Under a level aluminium plate, a small lever switch senses a plunger that comes down through the plate. Your part holds the switch and lets us set its height.

Measure down from the plate's underside. With a nominal switch, its two M2 fixing holes lie 14.3 mm down, 9.5 mm apart, side by side. The switch's trip point varies by 0.8 mm either way and the other parts by 0.3 mm, all of which must be set out at assembly. The switch's case is 19.8 mm long and 6.4 mm thick, and lies with its flat side on your part. The screws end in a tapped bar, 3 mm thick, on the other side; their tips stand 1.1 mm out of it.

A second switch sits 36 mm to the side with its own holder. The lever takes 0.5 N at most. Assembly is from below. 600 a year.

The forces are tiny, so this is about adjustment and access. A strip of 1.5 mm 304, laser-cut with one right-angle bend, is enough; it is passivated.

The shelf stands down 19 mm from the plate and carries the switch flat. Its two slots are centred 14.3 mm down and allow 1.2 mm of movement either way. The scatter adds up to 1.1 mm, so every switch can be set. The slots are 2.2 mm wide, close on the M2 screws, to keep the switch from straying sideways while it is moved. They don't keep it square: with both screws slack it can tilt by about 12°, so its case must be held parallel to the shelf's lower edge while they are tightened.

The foot lies against the plate, 29 mm long, with two 3.4 mm holes in line, so the bracket can't turn on one screw. The first hole is 12 mm from the shelf's face that carries the switch. That leaves 3.5 mm between its M3 button head and the tips of the switch's screws, and a driver reaches both holes from below.

At 20 mm wide it just covers the switch's case and leaves 16 mm to its neighbour.

CAD program (build123d, mm):

```python
"""Switch bracket. X = 0 lies on the plate's underside and X points down; Z = 0 is the shelf's face that carries the switch."""

from build123d import *

clear = {2: 2.2, 2.5: 2.9, 3: 3.4, 4: 4.5, 6: 6.6}
plate_t = 8
sheet_t, bend_r = 1.5, 1.5
outer_r = bend_r + sheet_t
switch_x = 22.3
switch_pitch = 9.5
bracket_w, bracket_r, shelf_l, foot_l, shelf_slot = 20, 1, 19, 29, 2.4
shelf_slot_x = switch_x - plate_t
foot_holes = (-12, -22)


def outline(plane, corners):
    """A sketch on the plane through the corners, rounded where they name a radius."""
    with BuildSketch(plane) as sketch:
        Polygon(*[c[:2] for c in corners], align=None)
        for u, v, radius in (c for c in corners if len(c) == 3):
            fillet(sketch.vertices().sort_by_distance((u, v, 0))[0], radius)
    return sketch.sketch


with BuildPart() as bracket:
    section = [(0, -foot_l), (sheet_t, -foot_l), (sheet_t, -sheet_t, bend_r), (shelf_l, -sheet_t), (shelf_l, 0), (0, 0, outer_r)]
    extrude(outline(Plane.XZ, section), bracket_w / 2, both=True)
    fillet(bracket.edges().filter_by(Axis.X).group_by(Axis.Z)[0] + bracket.edges().filter_by(Axis.Z).group_by(Axis.X)[-1], bracket_r)
    with BuildSketch(Plane.YZ):
        with Locations(*[(0, z) for z in foot_holes]):
            Circle(clear[3] / 2)
    extrude(amount=sheet_t, mode=Mode.SUBTRACT)
    with BuildSketch():  # a switch of nominal size stands in the slots' middle
        with Locations((shelf_slot_x, 0)), GridLocations(0, switch_pitch, 1, 2):
            SlotCenterToCenter(shelf_slot, clear[2])
    extrude(amount=-sheet_t, mode=Mode.SUBTRACT)

result = bracket.part
```
